Please design the gear on the motor that swings our robot. The motor's shaft is 22 mm in diameter and ends 40 mm from its flange face. It has a 6 mm wide key, from 9 to 38 mm, whose top lies 13.5 mm from the axis.

The gear drives a hardened wheel of 96 teeth, module 1.5, at a centre distance of 96 mm. The wheel's teeth lie between 26 and 39 mm from the flange face. Motor and gear go in together through a 56 mm hole.

At peak the gear passes 12.5 N m, in both directions, and it runs at up to 2,750 rpm in grease. It must not creep along the shaft, and play in the mesh shows at the torch. Yearly need: 300.

The centre distance settles the teeth: 2 × 96 / 1.5 - 96 = 32. The pitch diameter is 48 mm and the tips reach 51 mm, which passes the 56 mm hole.

The peak tooth force is 12.5 / 0.024 = 520 N, a light load. Wear under constant reversing matters more, so the gear is hobbed from 16MnCr5 and case hardened like its partner. The teeth are cut only 0.05 mm thin, to keep the play small.

The toothed part is 15 mm wide and overlaps the 13 mm wheel by 1 mm at each end, so a small error in height costs no contact. A hub 40 mm across brings the length to 31 mm, from the shaft's end to 9 mm from the flange. The keyway is broached right through. An M6 set screw in the hub presses on the key and stops the gear from creeping. It sits beyond the teeth, where 6 mm of metal is left for its thread.

CAD program (build123d, mm):

```python
"""J1 pinion. z = 0 lies at the shaft's end, 40 mm from the motor's flange face, and z runs toward the flange."""

import math
from collections import namedtuple
from dataclasses import dataclass
from build123d import *

LEAD = 0.5  # lead-in chamfers
PITCH = {3: 0.5, 4: 0.7, 5: 0.8, 6: 1, 8: 1.25, 10: 1.5, 12: 1.75, 16: 2}  # ISO 261, coarse
DRILL_POINT = 140
Gear = namedtuple("Gear", "teeth module shift")
J1_PINION = Gear(32, 1.5, 0)
BACKLASH = 0.05  # each spur gear is hobbed this much thin
J1_GEAR_FACE = 13


def point(axis, level, at=(0, 0)):
    u, v = at
    return Vector(*{"X": (level, u, v), "Y": (u, level, v), "Z": (u, v, level)}[axis[-1]])


def sign(way):
    return -1 if way[0] == "-" else 1


def disc(d, at=(0, 0)):
    return [(*at, d / 2)]


def arcs(circles):
    """Start, middle and end of the arc that a chain takes round each of its circles; straight lines join them."""
    normals = [math.atan2(b[1] - a[1], b[0] - a[0]) - math.acos((a[2] - b[2]) / math.dist(a[:2], b[:2])) for a, b in zip(circles, circles[1:] + circles[:1])]
    found = []
    for (u, v, r), start, end in zip(circles, normals[-1:] + normals, normals):
        sweep = (end - start) % math.tau if r >= 0 else -((start - end) % math.tau)
        found.append([(u + r * math.cos(start + sweep * t), v + r * math.sin(start + sweep * t)) for t in (0, 0.5, 1)])
    return found


def outline(axis, level, circles):
    if len(circles) == 1:
        return Wire.make_circle(circles[0][2], Plane(point(axis, level, circles[0][:2]), x_dir=point(axis, 0, (1, 0)), z_dir=point(axis, 1)))
    bends, edges = [[point(axis, level, p) for p in arc] for arc in arcs(circles)], []
    for arc, following in zip(bends, bends[1:] + bends[:1]):
        if (arc[0] - arc[2]).length > 1e-6:
            edges.append(Edge.make_three_point_arc(*arc))
        edges.append(Edge.make_line(arc[2], following[0]))
    return Wire(edges)


def block(x0, x1, y0, y1, z0, z1):
    return Solid.make_box(abs(x1 - x0), abs(y1 - y0), abs(z1 - z0), Plane((min(x0, x1), min(y0, y1), min(z0, z1))))


def turned(axis, profile, at=(0, 0)):
    """A revolve of (radius, level) corners."""
    corners = [point(axis, level, (at[0] + r, at[1])) for r, level in profile]
    return Solid.revolve(Face(Wire.make_polygon(corners)), 360, Axis(point(axis, 0, at), point(axis, 1)))


def pitch_r(gear):
    return gear.teeth * gear.module / 2


def tip_r(gear):
    return pitch_r(gear) + gear.module * (1 + gear.shift)


def flank(gear, thin=BACKLASH):
    """(radius, half angle) of a 20 degree involute tooth, from root to tip."""
    alpha, r = math.radians(20), pitch_r(gear)
    base, root = r * math.cos(alpha), r - gear.module * (1.25 - gear.shift)
    half = (math.pi / 2 + 2 * gear.shift * math.tan(alpha) - thin / gear.module) / gear.teeth + math.tan(alpha) - alpha
    start = max(base, root)
    radii = [start, (start + tip_r(gear)) / 2, tip_r(gear)]
    involute = [(q, half - math.tan(math.acos(base / q)) + math.acos(base / q)) for q in radii]
    return [(root, half)] * (base > root) + involute


def toothed(teeth, side, level):
    """The outline of a wheel from one tooth's side; the first tooth points along x."""
    edges = []
    for k in range(teeth):
        rise, fall, following = ([Vector(r * math.cos(n * math.tau / teeth + way * a), r * math.sin(n * math.tau / teeth + way * a), level) for r, a in side]
                                 for n, way in ((k, -1), (k, 1), (k + 1, -1)))
        foot = [Edge.make_line(p[0], p[1]) for p in (rise, fall) if len(side) > 3]
        edges += [*foot, Edge.make_three_point_arc(*rise[-3:]), Edge.make_line(rise[-1], fall[-1]), Edge.make_three_point_arc(*fall[-3:]),
                  Edge.make_line(fall[0], following[0])]
    return Wire(edges)


def hob(gear, start, end):
    """Cuts the tooth gaps of a spur gear into the part being built."""
    add(Solid.extrude(Face(outline("Z", start, disc(2 * tip_r(gear) + 2)), [toothed(gear.teeth, flank(gear), start)]), (0, 0, end - start)), mode=Mode.SUBTRACT)


@dataclass
class Holes:
    """Drilled, tapped or reamed holes, depth at full size; a counterbore is (diameter, depth)."""
    name: str
    way: str
    level: float
    points: list
    d: float
    depth: float
    kind: str = "drill"
    through: bool = False
    counterbore: tuple = ()
    tip: float = DRILL_POINT

    @property
    def drill(self):
        return round({"drill": self.d, "ream": self.d - 0.2, "tap": self.d - PITCH.get(self.d, 0)}[self.kind] + 0.001, 1)

    @property
    def drilled(self):
        """Depth of the drill's full diameter."""
        return self.depth + (0.5 if self.through else {"drill": 0, "ream": 1, "tap": 2 * PITCH.get(self.d, 0)}[self.kind])

    def cutters(self):
        r, core = self.d / 2, self.drill / 2
        steps = [(self.counterbore[0] / 2, -1), (self.counterbore[0] / 2, self.counterbore[1]), (r, self.counterbore[1])] if self.counterbore else [(r, -1)]
        if self.through:
            steps += [(r, self.drilled), (0, self.drilled)]
        else:
            steps += [(r, self.depth), *[(core, self.depth), (core, self.drilled)] * (core < r), (0, self.drilled + core / math.tan(math.radians(self.tip / 2)))]
        return [turned(self.way, [(q, self.level - sign(self.way) * t) for q, t in [(0, -1), *steps]], p) for p in self.points]


def machine(cuts):
    """Takes these features out of the part being built, in their order."""
    for cut in cuts:
        add(cut.cutters(), mode=Mode.SUBTRACT, clean=False)


def chamfered(profile):
    corners = []
    for before, (r, z, *size), after in zip(profile[-1:] + profile, profile, profile[1:] + profile[:1]):
        steps = [Vector(p[0] - r, p[1] - z).normalized() * size[0] for p in (before, after)] if size else [Vector()]
        corners += [(round(r + step.X, 3), round(z + step.Y, 3)) for step in steps]
    return corners


def turn(profile):
    """Revolves a half section into the part being built."""
    add(turned("Z", profile))


J1_PINION_FACE, J1_PINION_LENGTH, J1_KEYWAY = J1_GEAR_FACE + 2, 31, (6, 13.8)  # DIN 6885 keyway: width, and reach from the axis
J1_PINION_BLANK = chamfered([(11, 0, LEAD), (tip_r(J1_PINION), 0, LEAD), (tip_r(J1_PINION), J1_PINION_FACE, LEAD), (20, J1_PINION_FACE), (20, J1_PINION_LENGTH, LEAD),
                             (11, J1_PINION_LENGTH, LEAD)])
J1_PINION_CUTS = [Holes("Set screw over the key", "+X", 20, [(0, 24)], 6, 7, "tap", True)]

with BuildPart() as pinion:
    turn(J1_PINION_BLANK)
    hob(J1_PINION, 0, J1_PINION_FACE)
    add(block(0, J1_KEYWAY[1], -J1_KEYWAY[0] / 2, J1_KEYWAY[0] / 2, 0, J1_PINION_LENGTH), mode=Mode.SUBTRACT)
    machine(J1_PINION_CUTS)

result = pinion.part
```
